Racks differ in depth, so the rear of a 1U console needs an adjustable support on its right side, set once at installation. Take the front post's front face, the rack's centre line and the unit's underside as datum. The console's rail has its outer face 220 mm out. From it stand pairs of studs 100, 248, 348 and 418 mm back, at heights 10.5 and 18.5; each has a neck 4 mm in diameter and 2 mm long, and a head 7.5 x 0.9 mm. The rear post's opening starts 225 mm out. Its three holes are 232.55 out, at 15.875 pitch about height 21.45, and its rear face lies 500 to 680 mm back. The support must hold 60 N up or down at the post. 3,000 a year are needed, for dry indoor racks.

Only 5 mm lies between rail and post, so the bracket is a flat C channel, 22 mm high and 4.5 mm deep, that slides over the stud heads. It is 1.5 mm steel, laser cut, folded and powder coated. Its two hems leave a 12.8 mm opening for the necks and a 1.5 mm gap for the 0.9 mm heads. The outer face is 224.7 mm out.

The channel is 400 mm long. With the post at 680 mm it still holds the studs at 348 and 418. The free length is then 262 mm, and 60 N x 262 mm over a section modulus of about 220 mm³ gives 71 MPa.

The ear lies on the post's rear face. Its bend has an inner radius of only 0.75 mm, so that the corner hardly touches the post's edge. The slots are 9 x 7 mm, which keeps them off the bend.

The model, in CadQuery:

```python
"""Right bracket, drawn with the rear post's rear face 657 mm back.

x runs out from the rack's centre line and z up from the unit's underside, but y runs back from 2 mm before the front post's front face.
"""

import cadquery as cq

HEIGHT = 42.9
EAR_X = 240.3
POST_X, POST_PITCH = 465.1 / 2, 15.875  # EIA-310, 19 inch, 1U
SLIDE_Z = 14.5
RAIL_T = 2
GUIDE_PITCH = 8
GUIDE_NECK = (4, 2)
BRACKET_T, BRACKET_X, CHANNEL = 1.5, 224.7, (22, 4.5)  # passes the 450 between the posts
BRACKET_FRONT, BRACKET_EAR, BRACKET_LEG = 238, 659, 19

high, deep = CHANNEL
web, leg = BRACKET_X - BRACKET_T, BRACKET_EAR - BRACKET_LEG
back = BRACKET_EAR + BRACKET_T

bracket = (
    cq.Workplane("XY")
    .polyline([(EAR_X, back), (web, back), (web, leg), (BRACKET_X, leg), (BRACKET_X, BRACKET_EAR), (EAR_X, BRACKET_EAR)])
    .close()
    .extrude(HEIGHT)
    .edges(cq.selectors.NearestToPointSelector((web, back, HEIGHT / 2)))
    .fillet(1.5 * BRACKET_T)
    .edges(cq.selectors.NearestToPointSelector((BRACKET_X, BRACKET_EAR, HEIGHT / 2)))
    .fillet(0.5 * BRACKET_T)  # a tight bend hardly touches the post's edge
    .edges("|Y and >X")
    .fillet(1.5)
)

ear_slots = (
    cq.Workplane("XZ", origin=(POST_X, BRACKET_EAR, HEIGHT / 2))
    .rarray(1, POST_PITCH, 1, 3)
    .slot2D(9, 7)  # short, to keep clear of the bend
    .extrude(-RAIL_T)
)

# two open hems, which run behind the heads of the guide studs
length = leg - 2 - BRACKET_FRONT
hems = (
    cq.Workplane("XZ", origin=(BRACKET_X - deep / 2, BRACKET_FRONT, SLIDE_Z))
    .slot2D(high, deep, 90)
    .slot2D(high - 2 * BRACKET_T, deep - 2 * BRACKET_T, 90)
    .extrude(-length)
)
opening = (
    cq.Workplane("XZ", origin=(BRACKET_X - deep / 2, BRACKET_FRONT, SLIDE_Z))
    .center(-deep / 2, 0)
    .rect(deep, GUIDE_PITCH + GUIDE_NECK[0] + 0.8)
    .extrude(-length)
)

bridge = cq.Workplane("XY", origin=(web, leg - 2, SLIDE_Z - (high - deep) / 2)).box(
    BRACKET_T, 2, high - deep, centered=False
)

result = bracket.cut(ear_slots).union(hems.cut(opening)).union(bridge)
```
